Please design the link between a corner rod and a drive wire in a soft rolling robot. Take the rod's axis as datum.

- **Rod:** 2.5 mm in diameter, with a neck 2.25 mm in diameter and 2 mm wide. The gap between the soft walls there is also 2 mm. The link slides on from the rod's end and swings 15° either way.
- **Wire end:** a grooved roller, 5 mm in diameter and 1.5 mm wide, on an M2×8 screw with a 0.3 mm washer and a lock nut. The screw lies square to both rod and wire.
- **Sharpest corner:** the walls stand 30° either side of the wire's line, with their inner faces 2.75 mm inside lines through the datum. The screw must clear them.
- **Bluntest corner:** a wire guide comes within 31.2 mm of the datum. Keep 10 mm of wire free.

Proof load 21.4 N along the wire. 40 a year, for dry rooms.

One strip of 1 mm stainless 304 does the job. It is laser-cut with an eye at each end and closed round a mandrel, so it needs no weld and no press tool.

The strip is 1.6 mm wide and runs with 0.2 mm a side in the neck. Its bow has an inside radius of 1.3 mm, which passes over the 2.5 mm rod. The legs then draw in to 1.5 mm apart. That fits the roller and is too narrow for the neck to slip through.

The two corners settle the length. At 18 mm from bow centre to screw, the screw's tip clears the wall by about 0.8 mm in the sharp corner. In the blunt one 10.5 mm of wire stays free.

The eyes are 5 mm across with 2.2 mm holes, blended into the legs with 2 mm radii. At proof load each leg takes 10.7 N. Bending in the bow is at most 10.7 × 1.8 / 0.267 = 72 MPa.

The model, in CadQuery:

```python
"""Shackle. A strip closed round the rod, with an eye at each end.

The origin is the bow's centre, with x toward the screw and z along the rod. When the wire is taut,
it lies 0.175 mm from the rod's axis, toward the screw.
"""

import math
import cadquery as cq

SHACKLE_T = 1
SHACKLE_R = 1.3  # inside the bow, which is formed on a mandrel
SHACKLE_GAP = 1.5  # between the legs: less than the rod's neck, so a slack shackle stays on it
SHACKLE_KNEE_R, SHACKLE_KNEE_ANGLE = 1, 20
SHACKLE_L = 18  # bow's centre to screw
SHACKLE_W = 1.6
SHACKLE_EYE_D = 5
SHACKLE_NECK_R = 2
M2_CLEAR = 2.2


def polar(radius, angle, z=0):
    return cq.Vector(radius * math.cos(math.radians(angle)), radius * math.sin(math.radians(angle)), z)


KNEE = polar(1, SHACKLE_KNEE_ANGLE)
SHACKLE_SLOPE_L = (SHACKLE_R - SHACKLE_GAP / 2 - (SHACKLE_R + SHACKLE_T + SHACKLE_KNEE_R) * (1 - KNEE.x)) / KNEE.y  # from bow to knee


def outline(bow_r, knee_r):
    """The area within one side of the strip, open toward the screw, as a solid."""
    bow = polar(bow_r, 90 - SHACKLE_KNEE_ANGLE)
    slope = bow + polar(SHACKLE_SLOPE_L, -SHACKLE_KNEE_ANGLE)
    knee = slope + cq.Vector(knee_r * KNEE.y, -knee_r * (1 - KNEE.x), 0)
    end = SHACKLE_L + SHACKLE_EYE_D
    return (
        cq.Workplane("XY")
        .moveTo(end, knee.y)
        .lineTo(knee.x, knee.y)
        .tangentArcPoint((slope.x, slope.y), relative=False)
        .lineTo(bow.x, bow.y)
        .threePointArc((-bow_r, 0), (bow.x, -bow.y))
        .lineTo(slope.x, -slope.y)
        .tangentArcPoint((knee.x, -knee.y), relative=False)
        .lineTo(end, -knee.y)
        .close()
        .extrude(SHACKLE_EYE_D, both=True)
    )


strip = outline(SHACKLE_R + SHACKLE_T, SHACKLE_KNEE_R).cut(outline(SHACKLE_R, SHACKLE_KNEE_R + SHACKLE_T))

leg = (
    cq.Workplane("XZ")
    .rect(2 * SHACKLE_L, SHACKLE_W)
    .extrude(SHACKLE_EYE_D, both=True)
    .union(
        cq.Workplane("XZ")
        .moveTo(SHACKLE_L, 0)
        .circle(SHACKLE_EYE_D / 2)
        .extrude(SHACKLE_EYE_D, both=True)
    )
    .edges("|Y")
    .edges(cq.selectors.BoxSelector((0, -1, -SHACKLE_W), (SHACKLE_L, 1, SHACKLE_W)))
    .fillet(SHACKLE_NECK_R)
    .cut(
        cq.Workplane("XZ")
        .moveTo(SHACKLE_L, 0)
        .circle(M2_CLEAR / 2)
        .extrude(SHACKLE_EYE_D, both=True)
    )
)

result = strip.intersect(leg, clean=True)
```
